The body of a small brushed motor has to carry the magnets, return their flux, and hold two end shields 53.5 mm apart on one axis. Each shield has a spigot of 41.36 mm, up to 4 mm long, and a flange of 44.5 mm. Each also has a radial 2 mm pin, 1.5 mm in from the tube's end, that must fix its angle. Both pins lie at the same angle round the tube. Two arc magnets, 39.94 mm over their backs and 34 long, are glued in between 12.2 and 46.2 mm from the front end. Each pole sends 0.38 mWb, half of it each way round the tube. Two M3 bolts clamp the shields on. The outside is exposed to room air. 20,000 a year are needed.

The flux decides both the material and the wall. Mild steel carries it well up to about 1.7 T. Half a pole's flux is 0.19 mWb, and through a 2.5 mm wall, spread over some 46 mm of length, it makes about 1.65 T. A 2 mm wall would reach 2 T and saturate. With a bore of 40 mm for the magnets, the outside becomes 45 mm.

Drawn tube comes in that size, so the piece is only cut to length and machined at its ends. Each end is bored to 41.4 mm for 4.5 mm, which centres the spigots better than the drawn bore would. A 45-degree step leads from there to the bore and ends at least 2 mm short of the magnets.

A notch 2.1 mm wide and 2.8 deep in each end slips over the pin. Zinc plating keeps rust off.

The model, in FreeCAD:

```python
"""Motor tube."""

import FreeCAD as App
import Part
from FreeCAD import Vector

LEAD_IN = 0.3
TUBE_D, TUBE_L = 45, 53.5
TUBE_BORE, REGISTER_D, REGISTER_L = 40, 41.4, 4.5  # the wall carries the magnets' flux under 1.7 T
CLOCK_PIN_D = 2
CLOCK_PIN_L = 4
CLOCK_PIN_AT = 1.5
CLOCK_NOTCH_W = 2.1
REGISTER_STEP = (REGISTER_D - TUBE_BORE) / 2


def half_section(*corners):
    """A turned outline from (diameter, z) corners, to be revolved about z."""
    points = [Vector(d / 2, 0, z) for d, z in corners]
    return Part.Face(Part.makePolygon(points + points[:1]))


tube = half_section((REGISTER_D + 2 * LEAD_IN, 0), (TUBE_D - 2 * LEAD_IN, 0), (TUBE_D, LEAD_IN), (TUBE_D, TUBE_L - LEAD_IN), (TUBE_D - 2 * LEAD_IN, TUBE_L),
                    (REGISTER_D + 2 * LEAD_IN, TUBE_L), (REGISTER_D, TUBE_L - LEAD_IN), (REGISTER_D, TUBE_L - REGISTER_L),
                    (TUBE_BORE, TUBE_L - REGISTER_L - REGISTER_STEP), (TUBE_BORE, REGISTER_L + REGISTER_STEP), (REGISTER_D, REGISTER_L),
                    (REGISTER_D, LEAD_IN)).revolve(Vector(0, 0, 0), Vector(0, 0, 1), 360)

notch_depth = CLOCK_PIN_AT + CLOCK_PIN_D / 2 + LEAD_IN
for z in (0, TUBE_L):  # notches for the clocking pins
    tube = tube.cut(Part.makeBox(2 * CLOCK_PIN_L, CLOCK_NOTCH_W, 2 * notch_depth,
                                 Vector(TUBE_D / 2 - CLOCK_PIN_L, -CLOCK_NOTCH_W / 2, z - notch_depth)))

result = tube
Part.show(result)
```
